A pulley housing on a linear axis has a slot in its side wall below the shaft, and no floor. This part closes the slot and the floor from y = 0 to that wall. Datum: housing's inner end x = 0, middle y = 0, bed z = 0.

- Slot: 18 wide, with a round top about the shaft at x 24, z 25.5. The wall lies from y 25.0 to 27.5, its inner face leaning in by half a degree.
- Metal block behind the wall: face at y 24, underside at z 2, two 3.2 mm holes at x 18.5 and 29.5, z 8.
- Shaft: 12 mm, turning at 630 rpm, ends at y 26. Its retaining ring, 18.1 across, turns with it out to y 24.3.
- Floor opening: 57.5 long.
- Fitted from the side before the wall comes down from above; no tools.
- Only dust and fingers load it. Yearly need: 3,000.

One ABS moulding does both jobs: an upright tongue for the slot and a floor that runs in to the middle.

The tongue is 17.6 wide, 0.2 clear of the slot at each side, and its 12.8 bore clears the shaft by 0.4 all round. The retaining ring turns close behind it, so the back is recessed by 0.6, which makes the gap 1.2 mm.

Two 3 mm pegs push into the block. They would not keep a tall tongue upright alone, so I add a plate at its foot, 24 × 11 × 0.9. It lies in the gap of about 1 mm between block and wall and reaches 3 mm past the slot at each side. Once the wall is down, the tray cannot tip or come out, and needs no screw.

The floor is 56.6 long and 1.5 thick, 0.5 below the block. It stops 0.3 short of the middle. Pegs, plate and floor are drafted in one direction, away from the tongue.

The part in build123d (millimetres):

```python
"""Left tray."""

from build123d import *

SIDES = (-1, 1)
STANDING = (Align.CENTER, Align.CENTER, Align.MIN)
DRAFT = 0.5  # degrees, on mouldings
AXIS_IN, AXIS_Z = 24, 25.5  # from the end of the beam, and above the base
BLOCK_W = 48
PEG_D = 3
HOOD_SLOT_W = 18
TRAY_Y, TONGUE_T, TRAY_PLAY, TRAY_BORE = 24.9, 2.1, 0.2, 12.8
TRAY_BACK_W, TRAY_BACK_H = 24, 11  # a plate between the block's cheek and the hood's wall, which keeps the tongue upright
CLIP_ROOM_D, CLIP_ROOM_DEPTH = 19, 0.6  # in the back of the tongue, for the turning circlip
TRAY_PEG_OFF, TRAY_PEG_Z, TRAY_PEG_L = 5.5, 8, 5
TRAY_PEG_X = [AXIS_IN + side * TRAY_PEG_OFF for side in SIDES]
FLOOR_L, FLOOR_T, FLOOR_GAP = 56.6, 1.5, 0.6


def clip_room():
    """The recess in the back of the tongue at +y."""
    with BuildPart(mode=Mode.PRIVATE) as room:
        with Locations(Location((AXIS_IN, TRAY_Y, AXIS_Z), (-90, 0, 0))):
            Cone(CLIP_ROOM_D / 2 + CLIP_ROOM_DEPTH, CLIP_ROOM_D / 2, CLIP_ROOM_DEPTH, align=STANDING)
    return room.part


mirrored_copy = False

with BuildPart() as part:
    wall = Plane.XZ.offset(-TRAY_Y)
    with BuildSketch(wall):  # the tongue in the hood's slot
        with Locations((AXIS_IN, AXIS_Z)):
            Circle(HOOD_SLOT_W / 2 - TRAY_PLAY)
            Rectangle(HOOD_SLOT_W - 2 * TRAY_PLAY, AXIS_Z, align=(Align.CENTER, Align.MAX))
    extrude(amount=-TONGUE_T)
    with BuildSketch(wall):  # the plate on the block's cheek
        with Locations((AXIS_IN, 0)):
            Rectangle(TRAY_BACK_W, TRAY_BACK_H, align=(Align.CENTER, Align.MIN))
    extrude(amount=TRAY_Y - BLOCK_W / 2, taper=DRAFT)
    with BuildSketch(wall):  # the pegs in the block's cheek
        with Locations(*[(x, TRAY_PEG_Z) for x in TRAY_PEG_X]):
            Circle(PEG_D / 2)
    extrude(amount=TRAY_PEG_L, taper=DRAFT)
    with BuildSketch(wall):
        with Locations((TRAY_PLAY, 0)):
            Rectangle(FLOOR_L, FLOOR_T, align=Align.MIN)
    extrude(amount=TRAY_Y - FLOOR_GAP / 2, taper=DRAFT)
    with BuildSketch(wall):
        with Locations((AXIS_IN, AXIS_Z)):
            Circle(TRAY_BORE / 2)
    extrude(amount=-TONGUE_T, taper=-DRAFT, mode=Mode.SUBTRACT)
    add(clip_room(), mode=Mode.SUBTRACT)
    if mirrored_copy:
        mirror(about=Plane.XZ, mode=Mode.REPLACE)

result = part.part
```
